- Turns half a turn of a small gear motor into the 6 mm stroke of a plug lock. It must also let a finger turn the motor back if the plug is stuck.
- Datum: motor axis on the lock case's inner floor; z toward the motor.
- Motor shaft: 3 mm, with a flat 1 mm from its axis; it enters from the lid and ends at z 3.5.
- Floor: 2 mm thick, with a 6.4 mm bearing hole on the axis.
- Yoke to be driven: z 0 to 7.7, with a window 13.3 mm high along the stroke.
- Lid: z 10.5. Above z 7.7 the case is open on the side where a finger reaches in.
- Torque: 45 N·mm, at most 75. The pin needs 8 N at mid-stroke.
- Dry room, -30 to +55 °C, greased.
- Quantity: 2,000 a year.

Half a turn gives twice the offset, so the round driver sits 3 mm off the axis. At mid-stroke it pushes with 45 / 3 = 15 N, against 8 N needed. One moulding in glass-filled PA6 combines driver, journal and hand lever.

- **Driver:** 13 mm across at its widest, which leaves 0.17 mm at each side of the yoke's window. It is cored out to walls of about 2 mm, so that it does not sink as it cools.
- **Shaft:** a D-shaped bore grips 6.5 mm of it. At 75 N·mm half the flat carries about 75 / 0.75 = 100 N on 7 mm², or 14 MPa on average.
- **Journal:** 6 mm across, it runs in the case's floor with 0.2 mm of play all round, so it only catches a shaft that leans that far. Until then the shaft bends like a cantilever: at 75 N·mm the driver pushes with 75 / 3 = 25 N, 9.4 mm from the motor's front at z 13.5. That gives 25 × 9.4 / 2.65 = 89 MPa, which the steel shaft bears.
- **Lever:** 26 mm long, 6 mm wide and 2 mm thick, on a 21 mm disc. It turns between yoke and lid, with 0.3 and 0.5 mm to spare, and is red so that it is found.

CAD program (build123d, mm):

```python
"""Lock eccentric. Greased. With the door open, a finger on its lever turns the spur gears back and frees the plug.

The origin is on the motor's axis at the driver's lower end, 0.5 mm above the case's inner floor; z points toward the motor.
"""

from math import radians, tan
from build123d import *

DRAFT, FINE_DRAFT = 1, 0.6  # degrees
SEAT_R = 0.3
STROKE, ECCENTRIC_D, ECCENTRIC_H, ECCENTRIC_WALL = 6, 13, 9.5, 2
RELEASE_L, RELEASE_W, RELEASE_HUB_R, RELEASE_ANGLE = 26, 6, 10.5, -60  # the eccentric's hand release lever; its angle with the pin withdrawn
JOURNAL_D = 6
CASE_FLOOR = 2
LOCK_CORNER_R = 0.8
SHAFT_D = 3
SHAFT_FLAT = 1


def slope(length, angle=DRAFT):
    return abs(length) * tan(radians(angle))


def outline(corners, radius=0):
    with BuildSketch() as shape:
        Polygon(*corners, align=None)
        if radius:
            fillet(shape.vertices(), radius)
    return shape.sketch


def flatted(radius, flat):
    """A circle with a flat on top."""
    with BuildSketch() as shape:
        Circle(radius)
        with Locations((0, flat + radius)):
            Rectangle(2 * radius, 2 * radius, mode=Mode.SUBTRACT)
    return shape.sketch


def turned(*profile):
    """A solid of revolution about z, through points (radius, z)."""
    with BuildPart() as solid:
        revolve(Plane.XZ * outline(profile), Axis.Z)
    return solid.part


def boss(d, root, tip, angle=DRAFT):
    """A drafted round boss or core pin along z, d across at its tip."""
    return turned((0, root), (d / 2 + slope(tip - root, angle), root), (d / 2, tip), (0, tip))


def roots(solid, *levels):
    """The inside corners where walls, ribs and bosses stand on the flat faces at those heights."""
    faces = solid.faces()
    floors = [face for face in faces.filter_by(Plane.XY) if any(abs(face.center().Z - z) < 0.01 for z in levels)]
    return [edge for floor in floors for wall in faces if (wall.center() - floor.center()).dot(floor.normal_at()) > 0.01 for edge in wall.edges() if edge in floor.edges()]


deep = ECCENTRIC_H - ECCENTRIC_WALL
with BuildPart() as eccentric:
    with Locations((0, STROKE / 2)):
        add(boss(ECCENTRIC_D - 2 * slope(ECCENTRIC_H, FINE_DRAFT), ECCENTRIC_H, 0, FINE_DRAFT))
    with BuildSketch(Plane.XY.offset(ECCENTRIC_H)) as lever:
        Circle(RELEASE_HUB_R)
        with PolarLocations(RELEASE_L / 2, 1, RELEASE_ANGLE):
            SlotOverall(RELEASE_L, RELEASE_W)
        fillet(lever.vertices().sort_by_distance(Vector(RELEASE_HUB_R, 0).rotate(Axis.Z, RELEASE_ANGLE))[:2], RELEASE_W / 3)
    extrude(amount=-ECCENTRIC_WALL, taper=DRAFT)
    with BuildSketch() as pocket:  # cored out round the hub
        with Locations((0, STROKE / 2)):
            Circle(ECCENTRIC_D / 2 - ECCENTRIC_WALL)
        Circle(SHAFT_D / 2 + ECCENTRIC_WALL, mode=Mode.SUBTRACT)
        fillet(pocket.vertices().group_by(Axis.Y)[0], LOCK_CORNER_R)
    extrude(amount=deep, taper=DRAFT, mode=Mode.SUBTRACT)
    fillet(roots(eccentric, deep), SEAT_R)
    add(boss(JOURNAL_D, 0, -CASE_FLOOR, FINE_DRAFT))
    fillet(roots(eccentric, 0), SEAT_R)
    extrude(flatted(SHAFT_D / 2 + 0.05, SHAFT_FLAT + 0.05), ECCENTRIC_H, both=True, mode=Mode.SUBTRACT)  # slides onto the shaft, whose flat drives it
    add(boss(SHAFT_D + 0.3, -CASE_FLOOR, ECCENTRIC_WALL), mode=Mode.SUBTRACT)  # relieved beyond the shaft's end

result = eccentric.part
```
